- Ties the four leg braces of a drone together at the middle and carries a radar under them. Two of these pieces close round the braces, one above and one below.
- Datum: the point where the brace axes cross, all at one height.
- The braces are 14 mm tubes that end 10 mm short of the datum. They lie on two straight lines, each 51.7 degrees from the crosswise direction.
- Every brace has an upright 4.1 mm hole 23 mm from the datum.
- In a hard landing a brace pulls or pushes with 160 N.
- The radar is 63 mm across and weighs 0.3 kg. Its flat top has four M4 threads: 23 mm to each side, and 25 mm fore and aft.
- Wet with spray. 20,000 a year.

Both halves can be the same piece, since the two brace lines are symmetrical. One mould then serves top and bottom, in glass-filled nylon.

Each half is a 3 mm plate, 64 mm across to match the radar, with half-round channels for the tubes under 2.5 mm walls. The halves stand 0.8 mm apart, so that the bolts draw them onto the tubes.

Friction alone shouldn't carry 160 N, so an M4 bolt passes through each brace. The boss over it leaves 2.8 mm of nylon on either side of the tube: 160 / (2 × 2.8 × 4) = 7 MPa of bearing pressure.

Four more bosses, which end 12.5 mm above or below the datum, take long screws from the top half down into the radar. They also set the radar's top clear of the channels. All holes are cored, so nothing is drilled.

The model, in CadQuery:

```python
"""Cross clamp. Two halves stand apart by their draw, and are bolted together through the braces."""

from math import cos, hypot, radians, sin, tan
import cadquery as cq

CLAMP_GAP = 0.4
CLEAR = {2: 2.4, 3: 3.4, 4: 4.5, 5: 5.5, 6: 6.6}
DOWEL_HOLE = 4.1
SKID_X, SKID_Z, SPLAY, RAKE = 230, 21, 8.4, 20
LEG_START = 178
LEG_STUB = 54
LEG_BEND = 65
BRACE_Z = 209
BRACE_D = 14
CROSS_D, CROSS_H, CROSS_HOLES = 64, 12.5, [(23, 0), (-23, 0), (0, 25), (0, -25)]
CROSS_BOLT_R, CROSS_GRIP = 23, 19.6  # a bolt through each brace


def lean(height, angle):
    return abs(height) * tan(radians(angle))


CORNERS = [(1, -1), (1, 1), (-1, 1), (-1, -1)]


def brace_way(sx, sy):
    """The level direction from the cross to the leg at this corner."""
    rise = (BRACE_Z - SKID_Z) / cos(radians(SPLAY))  # measured in the leg's plane
    bend_x = LEG_START + LEG_STUB + LEG_BEND * cos(radians(RAKE))
    bend_y = LEG_BEND + LEG_BEND * sin(radians(RAKE))
    x = SKID_X - rise * sin(radians(SPLAY))
    y = bend_x - (rise - bend_y) * tan(radians(RAKE))
    return sx * x / hypot(x, y), sy * y / hypot(x, y)


CROSS_BOLTS = [tuple(CROSS_BOLT_R * v for v in brace_way(*corner)) for corner in CORNERS]


def boss(points, d, start, end, taper):
    """Round bosses of diameter d at their end, wider toward the start by the draft."""
    cone = cq.Solid.makeCone(d / 2 + lean(end - start, taper), d / 2, end - start)
    return (
        cq.Workplane("XY", origin=(0, 0, start))
        .pushPoints(points)
        .eachpoint(lambda loc: cone.moved(loc))
    )


def brace(sx, d):
    """A round bar along the brace that runs through the cross."""
    plane = cq.Plane(origin=(0, 0, 0), xDir=(0, 0, 1), normal=(*brace_way(sx, 1), 0))
    return cq.Workplane(plane).circle(d / 2).extrude(CROSS_D, both=True)


clamp = (
    cq.Workplane("XY")
    .circle(CROSS_D / 2 + 1)
    .extrude(3 + CLAMP_GAP)
    .union(brace(1, BRACE_D + 5))
    .union(brace(-1, BRACE_D + 5))
    .union(boss(CROSS_HOLES, 9, 1, CROSS_H, 2))
    .union(boss(CROSS_BOLTS, 10, 1, CROSS_GRIP / 2, 2))
    .intersect(boss([(0, 0)], CROSS_D - 1, CLAMP_GAP, CROSS_H + 1, 2))
    .cut(brace(1, BRACE_D))
    .cut(brace(-1, BRACE_D))
    .cut(boss(CROSS_BOLTS, DOWEL_HOLE, 0, CROSS_GRIP / 2, 0.6))
    .cut(boss(CROSS_HOLES, CLEAR[4], 0, CROSS_H, 0.6))
)

result = clamp
```
